A pallet truck's fork is a channel of 6 mm steel, open below, welded by its end to a thick upright back plate. The thin walls alone would have to carry the joint. Two of these parts inside each fork's heel share the load.

- Datum: the back plate's front face and the fork's middle plane.
- The underside of the fork's top is 55 mm above the fork's lower edge.
- Behind the back plate, ribs that carry the lift pins stand 38 to 50 mm from the fork's middle.
- A push rod needs 31 mm either side of the middle; a cable conduit begins at 72 mm.
- With the load off centre, a fork pulls on the plate with 60 kN. Let the pair take half.
- Repeated lifting, floor dust.
- 1,200 a year.

The pull should pass straight through the back plate into the ribs, so I stand each gusset 40 to 50 mm from the fork's middle, directly opposite its rib. That also clears the rod by 9 mm and the conduit by 22.

Each takes 15 kN. A 10 mm plate over the full 55 mm depth has 550 mm², hence 27 MPa, which leaves room for the bending that comes on top.

It reaches 200 mm along the fork, so its load enters the 6 mm top gradually through a long weld. The lower edge stays at full depth for the first 25 mm, then turns through a 40 mm radius and rises to a tip only 8 mm deep. A blunt end would leave a hard spot in the thin top, where cracks start under repeated lifting.

It is laser cut from S355, like the fork, and needs no holes or bends.

CAD program (build123d, mm):

```python
"""Heel gusset. With its twin it takes about half of the heel's moment off the welds of the fork's thin walls.

X runs along the fork, with the back plate's front face at x = 50. Y is the height above the floor, forks down.
Z = 0 is one flat side, 40 mm from the fork's middle, or 50 mm on its twin.
"""

from build123d import *

FORK_T = 6
FORK_TOP = 85
FORK_LOW = 24
HEEL_Y = 50
GUSSET_T = 10
GUSSET_L = 200
LEAD_IN = 0.5


def outline(corners):
    """A face through corners (x, y) or (x, y, radius)."""
    with BuildSketch(mode=Mode.PRIVATE) as sketch:
        with BuildLine():
            Polyline(*[c[:2] for c in corners], close=True)
        make_face()
        for c in corners:
            if len(c) > 2 and c[2]:
                fillet(sketch.vertices().sort_by_distance((c[0], c[1], 0))[0], c[2])
    face = sketch.sketch.face()
    return face if face.normal_at().Z > 0 else -face


def bore(d, length):
    """The room of a reamed hole from z = 0 up, with a lead-in at both ends."""
    r = d / 2
    return turned([(0, 0), (r + LEAD_IN, 0), (r, LEAD_IN), (r, length - LEAD_IN), (r + LEAD_IN, length), (0, length)])


def plate(corners, thickness, holes=(), windows=(), bores=()):
    """A flat piece on z = 0, with round holes (x, y, diameter), windows and reamed bores."""
    with BuildPart() as part:
        with BuildSketch():
            add(outline(corners))
            for opening in windows:
                add(outline(opening), mode=Mode.SUBTRACT)
            for x, y, d in holes:
                with Locations((x, y)):
                    Circle(d / 2, mode=Mode.SUBTRACT)
        extrude(amount=thickness)
        for x, y, d in bores:
            add(Pos(x, y) * bore(d, thickness), mode=Mode.SUBTRACT)
    return part.part


def turned(corners):
    """A round piece from its half section (radius, z)."""
    with BuildPart() as part:
        with BuildSketch(Plane.XZ):
            add(outline(corners))
        revolve(axis=Axis.Z)
    return part.part


top = FORK_TOP - FORK_T

result = plate([(HEEL_Y, FORK_LOW), (HEEL_Y + 30, FORK_LOW, 40), (HEEL_Y + GUSSET_L, top - 8, 4), (HEEL_Y + GUSSET_L, top), (HEEL_Y, top)], GUSSET_T)
```
